The operator of a work platform stands in front of this housing and drives with gloves on. It sits between two desk side plates 314 mm apart, above a crossbar whose top is the datum, and may rise 200 mm above it and be 180 mm deep; a hood and separate end plates close the rest, but for a 19 mm gap behind its top, where the cable comes in. It carries a 52 mm round display, a joystick with a 39 mm neck, a stop button with a 40 mm head and three push buttons; these four buttons need 22.3 mm holes. The collars are 59.5 mm wide on the display, 46.5 mm on the joystick and 29.5 mm on the buttons. Behind its front hangs a sealed electronics case, 156 × 86 × 28 mm, with M3 threads at ±72 and ±36 mm from its centre. Rain falls on it. 80 are made yearly.

The controls should face a standing person and shed water, so the main panel slopes at 27°. Above it a short level lip runs back under the hood. Below it a vertical front, 98 mm high, takes the 86 mm electronics case on four M3 screws. All three faces come from one sheet with two bends.

The width of 266 mm follows from the row on the slope. From left to right stand display, stop button, one push button and joystick, with 9 mm or more between their collars and the stop button's head. Two more push buttons sit 40 mm higher. The stop button keeps at least 20 mm from the push button in its row, so a glove does not catch both. The left one of the upper two comes nearer, to 18 mm from the stop button's head; a glove that catches both there stops the machine. On each side 24 mm remains to the desk's plates for spacers.

The sheet is 3 mm mild steel, stiff enough for a joystick that is leaned on. The laser cuts every opening before bending, which suits 80 a year without a punch tool.

The model, in FreeCAD:

```python
"""Control box. z = 0 is the platform's floor; the brief's datum, the top of the bar under the box (DESK_BAR), lies at z = 844.
The operator stands toward -y."""

import FreeCAD as App
import Part
from FreeCAD import Vector

T2 = 1.9
T3 = 3.04
T4 = 3.42
T5 = 4.76
T6 = 6.35
T10 = 9.53
BEND_R = {T2: 2.5, T3: 4, T4: 4, T5: 6.5, T6: 8, T10: 19}
CLEAR = {3: 3.4, 4: 4.5, 5: 5.5, 6: 6.6, 8: 9, 10: 11, 12: 13.5, 14: 15.5, 16: 17.5}
CASE_SCREWS = [(x, y) for x in (-72, 72) for y in (-36, 36)]
DISPLAY_D = 52
CROSS_BAR, CROSS_BAR_Z, DESK_BAR = (60, 20, 2), 784, (60, 40, 2)
DESK_Z = CROSS_BAR_Z + CROSS_BAR[1] + DESK_BAR[1]
BOX_X = 133
BOX_LINE = [(1040, 1005), (1000, 1005), (880, 945), (880, DESK_Z + T3)]
BOX_BOARD_Z, BOX_DISPLAY_AT, BOX_STOP_AT, BOX_STICK_AT, BOX_BUTTONS = 894, (-94, 0), (-35, 0), (75, 0), [(0, 40), (36, 40), (20, 0)]  # across, and up the slope
X, Y = Vector(1, 0, 0), Vector(0, 1, 0)


def shifted(line, gap):
    """The line moved by gap to its left."""
    ways = [(b - a).normalize() for a, b in zip(line, line[1:])]
    sides = [X.cross(w) for w in (ways[0], *ways, ways[-1])]
    return [p + (a + b) * (gap / (1 + a.dot(b))) for p, a, b in zip(line, sides, sides[1:])]


def round_off(shape, radius, *corners):
    """Rounds the edges along x whose middles lie at the given points."""
    edges = [e for e in shape.Edges if any(e.CenterOfMass.distanceToPoint(p) < 0.001 for p in corners)]
    return shape.makeFillet(radius, edges)


def bent_sheet(line, t, half_width):
    """Bent sheet, t thick, that lies to the left of line. All its bends turn left."""
    line = [Vector(0, y, z) for y, z in line]
    far = shifted(line, t)
    section = Part.Face(Part.makePolygon(line + far[::-1] + line[:1]))
    section.translate(X * -half_width)
    sheet = section.extrude(X * (2 * half_width))
    sheet = round_off(sheet, BEND_R[t] + t, *line[1:-1])
    return round_off(sheet, BEND_R[t], *far[1:-1])


def drill(d, way, depth, *points):
    """Holes from points along way, with 1 mm to spare at both ends."""
    return [Part.makeCylinder(d / 2, depth + 2, p - way, way) for p in points]


def box_face(spot):
    """The point of a control on the sloping top of the control box, and the way out of that top."""
    high, low = Vector(0, *BOX_LINE[1]), Vector(0, *BOX_LINE[2])
    up = (high - low).normalize()
    return (high + low) * 0.5 + X * spot[0] + up * spot[1], X.cross(up)


box = bent_sheet(BOX_LINE, T3, BOX_X)
holes = []
for spot, d in ((BOX_DISPLAY_AT, DISPLAY_D + 0.5), (BOX_STICK_AT, 40), *[(spot, 22.3) for spot in (BOX_STOP_AT, *BOX_BUTTONS)]):  # 22 mm buttons, IEC 60947-5-1
    point, out = box_face(spot)
    holes += drill(d, out * -1, T3, point)
holes += drill(CLEAR[3], Y, T3, *[Vector(x, BOX_LINE[3][0], BOX_BOARD_Z + z) for x, z in CASE_SCREWS])

result = box.cut(holes)
Part.show(result)
```
